- Guard at the front and rear edges of a camera's seat, on a walking robot.
- The seat is a floor 108 wide, 72 deep and 6 thick. Each of the two edges has M3 threads 30 each side of the middle, 3 above the underside.
- The camera is 249 wide, 58 deep and 35 high. It stands centred on the floor, held by one screw in the middle, and weighs 0.7 kg. Its 16 mm lenses, 40 and 92 to one side and at half its height, should stay free.
- It must not turn far if that screw works loose.
- Above 14 mm from the floor's underside, keep the middle 70 mm open for its cable.
- The same part should serve both edges.
- Indoor use; four a year.

A camera on a single screw can swing round, so the guard needs height at one end and none in the middle. I make it a flat L: 108 mm wide like the floor, with an ear 14 mm wide and 28 mm high at one end, and only 11 mm high elsewhere. The 94 mm beside the ear let the cable out.

The ears of the two guards stand 22 mm above the floor, 7 mm from the camera's faces. If the screw loosens, the camera turns about 7 degrees and then meets one of them.

The load is a nudge from 0.7 kg, so 4 mm 6061 sheet cut by laser does it, and being flat it fits front and rear, with either face outward. At the front, a second ear would hide the outer 8 mm of the nearer lens, which begins 15.5 mm above the floor's underside; at 11 mm, that end stays 4.5 mm below the lens. Both guards are cut alike, so that one part serves both edges, and each has its ear on the side away from the lenses; these two ears stop the camera either way. The ear has an upright slot of 12 x 6 mm. The two screw holes come within 1.3 mm of the lower edge, so they are drilled in a jig after cutting.

CAD program (CadQuery, mm):

```python
"""Cradle lip. A guard before and behind the camera, with one ear; the rest is low for its lenses and its cable. Drawn lying down: x points away from the lenses, and y is the height above the floor's underside."""

import cadquery as cq

CLEAR = {3: 3.4, 4: 4.5, 5: 5.5, 6: 6.6}  # ISO 273, medium
MAST_HALF = 54
MAST_T = 4
CHEEK_T = 6
LIP_H = 28
LIP_SCREW = 30
LIP_EAR, LIP_SLOT = 14, (12, 6)

half, gap = MAST_HALF, MAST_HALF - LIP_EAR
lip = (
    cq.Workplane("XY")
    .polyline([(-half, 0), (half, 0), (half, LIP_H), (gap, LIP_H), (gap, 11), (-half, 11)])  # an ear at -x would hide a lens
    .close()
    .extrude(MAST_T)
)
lip = lip.edges("|Z").edges("not <Y").fillet(5)
lip = lip.edges("|Z").edges("<Y").fillet(2)
lip = (
    lip.faces(">Z")
    .workplane(origin=(0, 0, 0))
    .pushPoints([(half - LIP_EAR / 2, LIP_H - 10)])
    .slot2D(*LIP_SLOT, angle=90)
    .cutThruAll()
)
lip = (
    lip.faces(">Z")
    .workplane(origin=(0, 0, 0))
    .pushPoints([(s * LIP_SCREW, CHEEK_T / 2) for s in (-1, 1)])
    .hole(CLEAR[3])
)

result = lip
```
